The outer part of a prosthetic thumb is a two-part case round its own drive; this is the half toward the back of the hand. Datum: flexion axis and the middle plane where the halves meet; x away from the pad, z to the tip.

- Size: the thumb reaches 66 mm up and is about 20 mm wide.
- Hinge: 3 mm pin, 16 mm long. It runs in a worm wheel centred on the middle plane, 5 mm wide, with a pitch radius of 8 mm and 17.6 mm across its teeth. The wheel is fixed to a 4 mm arm that lies against it on the front half's side.
- Drive: worm axis at x = 12.6. Motor face at z = 14; the motor, 12 mm across the middle plane and 10 mm deep, extends 32 mm up. Below it sit bearings of 8 and 10 mm, then an 11 mm worm and a 4.5 mm bush.
- Front half: brings 1.8 mm pegs at (13.5, 60.5) and (18.3, 12.4), and an M1.6 screw at (18.2, 48).
- A 7.6 mm film sensor at z = 52, centred on the middle plane, needs an unbroken seat.
- A skin's 3 mm lip grips the thumb at z = 19 to 22.
- Load: 45 N on the pad at z = 52. Eight wires leave past the hinge.
- 150 a year.

Opening the case along the drive lets motor, bearings and worm be laid into open beds. I print this half in PA12 and ream the pivot in a jig located by the worm's seats, which sets the gear distance.

- The push makes 45 x 52 = 2,340 N·mm. At the wheel's 8 mm pitch radius that is 293 N along the worm. The ledge between the 8 and 10 mm bearing seats takes it at about 10 MPa, shared with the front half.
- The motor's bed is 6.15 mm deep. Its thinnest outer wall, about 0.8 mm, lies at the bed's outer corner just below the skin's groove, at z = 15; the corners of the groove itself leave about 1 mm.
- A table reaches 4.2 mm past the middle plane under the sensor, so no seam crosses it.
- One peg enters a round 2 mm hole and the other a slot, so they locate without forcing each other.
- A groove with a nearly square floor keeps the skin's lip from turning.
- A small bore grips the wires above the hinge.

The part in CadQuery (millimetres):

```python
"""Thumb rear shell, drawn in the hand's coordinates: the brief's datum lies at x = 47, y = -30, z = 73, and the axes point the same way."""

import math
import cadquery as cq

FAR = 150  # beyond any piece
GAP = 0.4  # between printed faces that move
PLAY = 0.15  # between printed faces that locate
TIP_SEAM = 0.5
PAD_CORNER = 2.4
SENSOR_D = 7.6
SENSOR_W = 5
WELL_Y = (-13, -7)
THUMB_WELL = 3.3
PIN_D = 3
PIN_LENGTH = 16
PIN_HEAD = 5.4
BUSH_OD = 4.5
MOTOR_W = 12
MOTOR_H = 10
MOTOR_BACK = 32
ENCODER_Z = -27
MOTOR_WALL = 1.6
BEARING_OD = 10
RADIAL_OD = 8
SLIDE_PLAY = 0.2
KEY_PLAY = 0.05
MODULE = 0.8
WHEEL_TEETH = 20
WHEEL_W = 5
WHEEL_HUB = 14
WORM_PITCH_D = 9.2
WORM_MID = 14
WORM_RADIAL = 2.9
WORM_THRUST = 5
WORM_END = 21.3
WORM_CENTRES = (WORM_PITCH_D + MODULE * WHEEL_TEETH) / 2
WORM_SEATS = (6.5, 19.1)
WORM_ROOM = 11.6
WHEEL_ROOM = 18.4
MAGNET_ROOM = 9
THUMB_Y = -30
FLEX_X, FLEX_Z = 47, 73
THUMB_ROWS = [  # z, pad side, nail side, half width, fullness
    (64.5, 49.5, 66.2, 7.4, 3), (70, 47, 66.8, 8.6, 3), (76, 45.5, 67.1, 9.3, 2.8), (84, 46, 67.4, 9.5, 2.5), (90, 47, 68, 9.5, 2.2),
    (96, 47.2, 69, 10.2, 2.2), (106, 47.8, 68.8, 10, 2.3), (114, 46.6, 68.4, 9.9, 2.4), (121, 46.4, 68.2, 9.7, 2.4),
    (128, 47.6, 67.9, 9, 2.3), (133, 50.6, 67.2, 7.6, 2.2), (136.5, 54.8, 65.5, 5.1, 2), (138, 57.6, 63.6, 2.9, 2), (138.5, 59.8, 61.6, 0.9, 2)]
THUMB_PAD = [(40, 105.5), (50.3, 107), (50.3, 129.6), (55, 134), (57.5, 141), (40, 141)]
THUMB_PAD_EDGE, THUMB_PAD_RADII, THUMB_PAD_LIP = [(40, 102.5), (52.6, 105.5), (52.6, 124.5), (58.5, 135), (59, 141), (40, 141)], (4, 20, 6), 1
THUMB_SCREW, THUMB_SEAM_ROW = (65.2, 121), 9
THUMB_HOLLOW = ((55, 62), (-35.5, -24.5), (121.2, 130.5))
THUMB_SENSOR_Z, THUMB_HUB, THUMB_HUB_HALF, THUMB_SLOT, THUMB_DUCT_X = 125, 12, 8.2, (-6.7, 6.2), 51.4
NECK_X = 58
NECK_Z = (92, 95)
NECK_SEAM = 0.3
NECK_SIZE = (16.4, 15.2)
NECK_CORNER = 2.6
ARM_HALF = 5
THUMB_EYE = (52.6, -26.8, 87)
THUMB_GRIP = 2.3
FLEX_DRIVE = cq.Location(cq.Plane((FLEX_X + WORM_CENTRES, THUMB_Y, FLEX_Z + WORM_MID), (0, -1, 0), (0, 0, -1)))
FLEX_AXIS = cq.Location((FLEX_X, THUMB_Y, FLEX_Z))
THUMB_SENSOR = cq.Location(cq.Plane((THUMB_PAD[1][0], THUMB_Y, THUMB_SENSOR_Z), (0, -1, 0), (-1, 0, 0)))


def polar(radius, angle):
    return radius * math.cos(math.radians(angle)), radius * math.sin(math.radians(angle))


def both(half, middle=0):
    return middle - half, middle + half


def block(x, y, z, frame=cq.Location()):
    """A box between two values on each axis."""
    return cq.Solid.makeBox(*(abs(b - a) for a, b in (x, y, z)), cq.Vector(min(x), min(y), min(z))).moved(frame)


def peg(d, x=0, y=0, z=0, frame=cq.Location()):
    """A cylinder along the axis that is given two values."""
    start, end = (cq.Vector(*(v[k] if isinstance(v, tuple) else v for v in (x, y, z))) for k in (0, 1))
    return cq.Solid.makeCylinder(d / 2, (end - start).Length, start, end - start).moved(frame)


def oval(z, x0, x1, y0, y1, fullness, count=24):
    """Points round a section; a fullness of 2 is an ellipse, of 6 nearly a rectangle."""
    points = []
    for k in range(count):
        c, s = polar(1, 90 + 360 * k / count)
        r = (abs(c) ** fullness + abs(s) ** fullness) ** (-1 / fullness)
        points.append(cq.Vector((x0 + x1) / 2 + (x1 - x0) / 2 * r * c, (y0 + y1) / 2 + (y1 - y0) / 2 * r * s, z))
    return points


def even(rows, count):
    """Rows at even steps, on curves through the given ones that never overshoot them."""
    steps = [math.hypot(b[0] - a[0], max(abs(v - u) for u, v in zip(a[1:], b[1:]))) for a, b in zip(rows, rows[1:])]
    rates = [[(v - u) / h for u, v in zip(a, b)] for a, b, h in zip(rows, rows[1:], steps)]
    slopes = [rates[0], *([2 * p * q / (p + q) if p * q > 0 else 0 for p, q in zip(a, b)] for a, b in zip(rates, rates[1:])), rates[-1]]
    out = []
    for i in range(count):
        s, k = i * sum(steps) / (count - 1), 0
        while k < len(steps) - 1 and s > steps[k]:
            s, k = s - steps[k], k + 1
        t, h = s / steps[k], steps[k]
        out.append([(1 + 2 * t) * (1 - t) ** 2 * a + t * (1 - t) ** 2 * h * p + t * t * (3 - 2 * t) * b + t * t * (t - 1) * h * q
                    for a, b, p, q in zip(rows[k], rows[k + 1], slopes[k], slopes[k + 1])])
    return out


def skin(rings, wall=0):
    """A smooth solid through rings of points, or the solid that lies one wall inside it."""
    wires, last = [], len(rings) - 1
    for i, ring in enumerate(rings):
        points, axis = [], (ring[len(ring) // 3] - ring[0]).cross(ring[-len(ring) // 3] - ring[0]).normalized()
        for k, p in enumerate(ring):
            normal = (ring[(k + 1) % len(ring)] - ring[k - 1]).cross(rings[min(i + 1, last)][k] - rings[max(i - 1, 0)][k]).normalized()
            points.append(p - (normal - axis * (normal.dot(axis) * (1 - min(i / 2, (last - i) / 2, 1)))) * wall)  # the end rings stay flat
        wires.append(cq.Wire.assembleEdges([cq.Edge.makeSpline(points, periodic=True, parameters=list(range(len(points) + 1)))]))
    return cq.Solid.makeLoft(wires)


def thumb_body(wall=0):
    return skin([oval(z - wall, x0 + wall, x1 - wall, *both(half - wall, THUMB_Y), n) for z, x0, x1, half, n in even(THUMB_ROWS, 28) if half > 3 * wall])


def thumb_pad_pocket():
    """The pad lies on a flat seat, and its lips wrap round both flanks of the thumb."""
    def side_view(corners, radii):
        side = cq.Workplane("XZ", origin=(0, THUMB_Y + 16, 0)).polyline(corners).close().extrude(32)
        for (x, z), radius in zip(corners[1:], radii):
            side = side.edges(cq.selectors.NearestToPointSelector((x, THUMB_Y, z))).fillet(radius)
        return side

    return (
        side_view(THUMB_PAD_EDGE, THUMB_PAD_RADII)
        .cut(thumb_body(THUMB_PAD_LIP))
        .union(side_view(THUMB_PAD, (PAD_CORNER, 1.5)))
    )


def neck_groove():
    """The floor of the thumb's groove is square, so that the cover's lip can't turn in it."""
    plane = cq.Workplane("XY", origin=(NECK_X, THUMB_Y, NECK_Z[0] - PLAY))
    height = NECK_Z[1] - NECK_Z[0] + 2 * PLAY
    floor = plane.rect(*NECK_SIZE).extrude(height).edges("|Z").fillet(NECK_CORNER)
    return plane.circle(20).extrude(height).cut(floor)


def tip_seam():
    """The seam across the back of the tip."""
    z, x0, x1, half, n = THUMB_ROWS[THUMB_SEAM_ROW]
    core = (
        cq.Workplane("XY", origin=(0, 0, z))
        .spline(oval(0, x0 + NECK_SEAM, x1 - NECK_SEAM, *both(half - NECK_SEAM, THUMB_Y), n), periodic=True, makeWire=True)
        .extrude(-TIP_SEAM)
    )
    return cq.Workplane(obj=block(((x0 + x1) / 2 - 5, FAR), both(FAR), (z - TIP_SEAM, z))).cut(core)


def thumb_shell():
    """The outer segment of the thumb, before it is halved."""
    shell = (
        cq.Workplane(obj=thumb_body())
        .cut(neck_groove())  # groove for the lip of the cover
        .cut(thumb_pad_pocket())
        .cut(tip_seam())
        .cut(block(*THUMB_HOLLOW))
        # the force sensor lies on the flat seat of its pad, with its tabs in this well
        .cut(block(both(SENSOR_W / 2 + 0.2), WELL_Y, (-THUMB_WELL, 1), THUMB_SENSOR))
    )
    shell = (
        shell
        .cut(block((-FAR, ARM_HALF), both(FAR), (-FAR, -1), FLEX_AXIS))
        .union(peg(THUMB_HUB, 0, both(THUMB_HUB_HALF), frame=FLEX_AXIS))
        .union(block((0, WHEEL_ROOM / 2), both(THUMB_HUB_HALF), both(THUMB_HUB / 2), FLEX_AXIS))
        .cut(peg(WHEEL_ROOM, 0, both(WHEEL_W / 2 + SLIDE_PLAY), frame=FLEX_AXIS))  # fork for wheel, arm and wires
        .cut(peg(WHEEL_HUB + 2 * GAP, 0, THUMB_SLOT, frame=FLEX_AXIS))
        .cut(block((-FAR, ARM_HALF), THUMB_SLOT, (-FAR, 9.5), FLEX_AXIS))
        .cut(block((-FAR, 7), (2, THUMB_SLOT[1]), (0, 13), FLEX_AXIS))
        .union(peg(PIN_D + 2, 0, (WHEEL_W / 2 + SLIDE_PLAY, THUMB_SLOT[1]), frame=FLEX_AXIS))
    )
    # the bore of the hinge pin, with a recess for its head and one for its screw
    shell = shell.cut(peg(PIN_D, 0, both(FAR), frame=FLEX_AXIS))
    for side in (1, -1):
        shell = shell.cut(peg(PIN_HEAD + 0.3, 0, (side * PIN_LENGTH / 2, side * FAR), frame=FLEX_AXIS))
    # beds of motor, bearings, bush and worm, and the wire duct
    shell = (
        shell
        .cut(block(both(MOTOR_W / 2 + PLAY), both(MOTOR_H / 2 + PLAY), (ENCODER_Z - PLAY, PLAY), FLEX_DRIVE))
        .cut(peg(MAGNET_ROOM, z=(-MOTOR_BACK - 0.8, 0), frame=FLEX_DRIVE))
        .cut(block(both(4.6), (0, FLEX_X + WORM_CENTRES - THUMB_DUCT_X), (ENCODER_Z - 0.5, -1), FLEX_DRIVE))
        .cut(peg(BUSH_OD, z=(0, WORM_END + 2), frame=FLEX_DRIVE))
        .cut(peg(WORM_ROOM, z=WORM_SEATS, frame=FLEX_DRIVE))
        # seats for the two ball bearings on the worm's own journal
        .cut(peg(RADIAL_OD - 1, z=(MOTOR_WALL, WORM_RADIAL), frame=FLEX_DRIVE))
        .cut(peg(RADIAL_OD, z=(WORM_RADIAL, WORM_THRUST), frame=FLEX_DRIVE))
        .cut(peg(BEARING_OD + KEY_PLAY, z=(WORM_THRUST, WORM_SEATS[0]), frame=FLEX_DRIVE))
    )
    return (
        shell
        .cut(peg(THUMB_GRIP, z=both(2), frame=cq.Location(THUMB_EYE)))  # grips the thumb's eight wires
        .cut(peg(2.6, THUMB_SCREW[0], (THUMB_Y, THUMB_Y + 3.8), THUMB_SCREW[1]))  # M1.6 insert
    )


THUMB_PEGS, THUMB_PEG_FLOAT = [(60.5, 133.5), (65.3, 85.4)], 0.8


def sensor_table():
    """The rear shell reaches under the whole force sensor, so that no seam crosses it."""
    half = SENSOR_D / 2 + GAP
    return block(both(half), (WELL_Y[1] - 1, half), (0.5 - THUMB_WELL, 0.5), THUMB_SENSOR)


front = cq.Workplane(obj=block(both(FAR), (-FAR, THUMB_Y), (0, FAR))).cut(sensor_table())

# a round socket locates, a slot clocks
seam_face = cq.Workplane("XZ", origin=(0, THUMB_Y, 0))
socket = seam_face.pushPoints(THUMB_PEGS[:1]).circle(1).extrude(-2)
slot = seam_face.pushPoints(THUMB_PEGS[1:]).slot2D(THUMB_PEG_FLOAT + 2, 2, 90).extrude(-2)

result = thumb_shell().cut(front).cut(socket).cut(slot)
```
